- Closes one end of the cable connector box at the rear of a robot's base. Each box has two ends; 800 pieces a year.
- Heights are from the base's underside, depths from the base's flat rear face.
- The box's back, roof and floor are one folded steel sheet, 3 mm thick and 324 mm wide. The floor's underside is at 42, the roof's top at 312. The roof reaches 80 deep, the floor 187.
- A sloping steel frame, 330 mm wide, lies across the ends of roof and floor, from 80 deep at height 312 to 188 at height 42, and carries the connector panel.
- The finished box may be no wider than that frame.
- It must keep out dust and water jets, and stand the push and pull of heavy plugs.

The end has to join a folded sheet and a frame without a gap, so I weld it to both all round. That calls for mild steel; S235 is easily welded and coated afterwards.

The folded sheet is 324 mm wide and the frame 330, which leaves 3 mm at each end. A 3 mm plate set against the sheet's ends therefore finishes flush with the frame.

Its outline is the box's own section: 270 mm high, 80 deep at the top and 188 at the bottom. The sloping edge, at 21.8°, carries the frame along its whole length.

The plate is laser-cut and stays flat. It needs no flanges, since the weld joins its edges, and no holes, so there is nothing else to seal. The same blank fits both ends.

The model, in FreeCAD:

```python
"""Box side."""

import FreeCAD as App
import Part
from FreeCAD import Vector

BOX_LOW, BOX_HIGH, BOX_TOP_DEPTH, BOX_LOW_DEPTH, BOX_T = 42, 312, 80, 188, 3

corners = [
    Vector(BOX_LOW, 0, 0),
    Vector(BOX_HIGH, 0, 0),
    Vector(BOX_HIGH, BOX_TOP_DEPTH, 0),
    Vector(BOX_LOW, BOX_LOW_DEPTH, 0),
]
side = Part.Face(Part.makePolygon(corners + corners[:1])).extrude(Vector(0, 0, BOX_T))

result = side
Part.show(result)
```
